Needed: 60 a year of a horizontal plate that joins two castors to two load-bearing deck mounts at one end of a driverless vehicle's steel base.

Datum: the centre of the opening it fills, x across the vehicle, y towards the vehicle's middle.

- The opening is 1,326 in x and 350 in y, with steel walls on all four sides.
- Below, at x ±465, y 6: castor plates 200 x 160 x 11, with holes for M12 on 160 x 120. Each pushes up with at most 12.4 kN, and its wheels run 70 off the swivel axis.
- Above, at x ±550, y 6: mount feet 12 thick, with holes for M12 on 132 x 96.
- Fitters must reach floor sensors and a cable below, within 330 of the centre line.
- A removable 840 x 344 cover closes that access, with M6 screws at x ±400, y -68 and 140.
- Castor bolts and mount bolts overlap in plan, so neither may touch the other's part.

Castors and mounts sit almost over each other, so the plate carries load over a short distance and mainly has to hold threads. I choose 15 mm S235, laser cut, tapped and welded in on all four edges.

Taken as a strip only 200 wide across the 350 span, 12.4 kN, spread over the castor plate's 160, and its 70 mm offset give about 1.27 kN m. Divided by 7,500 mm³ that is 170 MPa, below the 235 yield, before the side walls help.

All sixteen M12 holes are tapped through. A 25 mm bolt enters by 14 from the castor side and by 13 from the mount side. That is more than one diameter of thread, and the tip still stays inside the plate.

The access window is 668 x 204 with 12 mm corners. It ends 31 short of each castor plate, which keeps the strip between the walls whole. Four M6 threads hold the cover.

The model, in build123d:

```python
"""Top plate. Carries two castors below and two deck mounts above; its window leads to the floor sensors and the scanner's lead."""

from build123d import *

def grid(a, b, about=(0, 0)):
    """The four corners of a rectangle, a and b to each side of a point."""
    return [(about[0] + i * a, about[1] + j * b) for i in (-1, 1) for j in (-1, 1)]


def pair(a, b):
    return [(-a, b), (a, b)]


BASE_X = 675
BASE_Y = 935
WALL = 12
BAY_X, BAY_Y = BASE_X - WALL, BASE_Y - WALL
HOUSE_Y = 573
TOP_T = 15
TOP_Y, TOP_L = (HOUSE_Y + BAY_Y) / 2, BAY_Y - HOUSE_Y
COVER_SCREWS = pair(400, -68) + pair(400, 140)
BAY_WINDOW_W, BAY_WINDOW_L, BAY_WINDOW_Y = 668, 204, 695  # under each cover
CASTOR_X = 465
CASTOR_Y = 742
CASTOR_BOLTS = grid(80, 60)  # standard 200 x 160 castor plate
MOUNT_X = 550
MOUNT_Y = 742
MOUNT_BOLTS = grid(66, 48)


def block(x, y, z, mode=Mode.ADD):
    """A box between two values on each axis."""
    with Locations((sum(x) / 2, sum(y) / 2, sum(z) / 2)):
        Box(abs(x[1] - x[0]), abs(y[1] - y[0]), abs(z[1] - z[0]), mode=mode)


def holes(plane, spots, d, reach=25):
    """Holes that reach so far to both sides of a plane. A hole at a thread's own diameter is tapped."""
    with Locations(plane), Locations(*spots):
        Cylinder(d / 2, 2 * reach, mode=Mode.SUBTRACT)


def slab(plane, width, height, t, radius, about=(0, 0), mode=Mode.ADD):
    """A rectangle with round corners, t thick from the plane."""
    with BuildSketch(plane) as outline, Locations(about):
        RectangleRounded(width, height, radius)
    extrude(outline.sketch, amount=t, mode=mode)


with BuildPart() as plate:
    block((-BAY_X, BAY_X), (-TOP_L / 2, TOP_L / 2), (0, TOP_T))
    slab(Plane.XY, BAY_WINDOW_W, BAY_WINDOW_L, TOP_T, 12, (0, TOP_Y - BAY_WINDOW_Y), Mode.SUBTRACT)
    for side in (-1, 1):
        holes(Plane.XY, [(side * CASTOR_X + x, TOP_Y - CASTOR_Y + y) for x, y in CASTOR_BOLTS] + [(side * MOUNT_X + x, TOP_Y - MOUNT_Y + y) for x, y in MOUNT_BOLTS], 12)
    holes(Plane.XY, COVER_SCREWS, 6)

result = plate.part
```
